Background: a low-cost fan motor has a steel cup turning round a fixed stator. Six equal magnets line the cup and make its poles. We need 300,000 a year, six to a motor.

Requirements, from the motor's axis and the stator's middle:
- Stator: radius 28.5 mm, 32 mm long, so its ends are at ±16.
- Cup: bore radius 34 mm, true within 0.15 mm on diameter. The magnets are glued to it.
- Plastic fingers stand between the magnets on a 60° pitch. They are 3.1 mm wide at radius 31.2 and 3.3 mm at 33.65.
- A flat stop lies at +18 mm.
- Torque is 0.33 N m for all six together.
- Top speed is 4,400 rpm, tested at 5,280.
- The air is damp, and starts can be as cold as -25 °C.

Low cost and a modest torque decide for ferrite. The torque works out at 0.33 / (2π × 0.0285² × 0.032) = 2.0 kPa of shear at the stator's surface. Ferrite also needs no coating against damp.

Ferrite is pressed and fired, and it shrinks as it fires. I therefore keep one plain arc section along the whole length and grind only the two arcs, where the fits are. The inner radius of 29.2 leaves a running gap of 0.7 mm. The outer radius of 33.85 leaves 0.15 mm for glue, and the magnet is 4.65 mm thick.

Each magnet spans 53°, which fills the pitch except for the fingers and a little play. At 36 mm it reaches 2 mm past the stator at each end and meets the stop.

The sides stay as fired, and the play beside the fingers has to allow for that. An arc of 54° would leave only 0.1 mm a side. At the usual ±2%, a magnet 30.7 mm across can come out 0.6 mm over, which is 0.4 mm too wide to go in. At 53° it is 30.2 mm across and 30.8 at most, where the fingers leave 30.9.

Ferrite is brittle in tension. Here the centrifugal force, about 220 N for 24 g at 5,280 rpm, presses it against the cup, so the glue doesn't have to carry it.

The model, in CadQuery:

```python
"""Magnet. Z is the motor's axis, and the stator's middle is at z = 34."""

import cadquery as cq

CUP_R = 36
CUP_T = 2
MAGNET_ARC = 53  # the sides stay as fired, and must still go in between the fingers at 2% over
MAGNET_OVER = 2
GLUE = 0.15
AIR_GAP = 0.7
STACK_R = 28.5
STACK_Z = 18
STACK_H = 32
STACK_TOP = STACK_Z + STACK_H

stock = 0

inner, outer = STACK_R + AIR_GAP - stock, CUP_R - CUP_T - GLUE + stock
back, front = STACK_Z - MAGNET_OVER, STACK_TOP + MAGNET_OVER
magnet = (
    cq.Workplane("XZ")
    .polyline([(inner, back), (outer, back), (outer, front), (inner, front)])
    .close()
    .revolve(MAGNET_ARC, (0, 0, 0), (0, 1, 0))
)

result = magnet
```
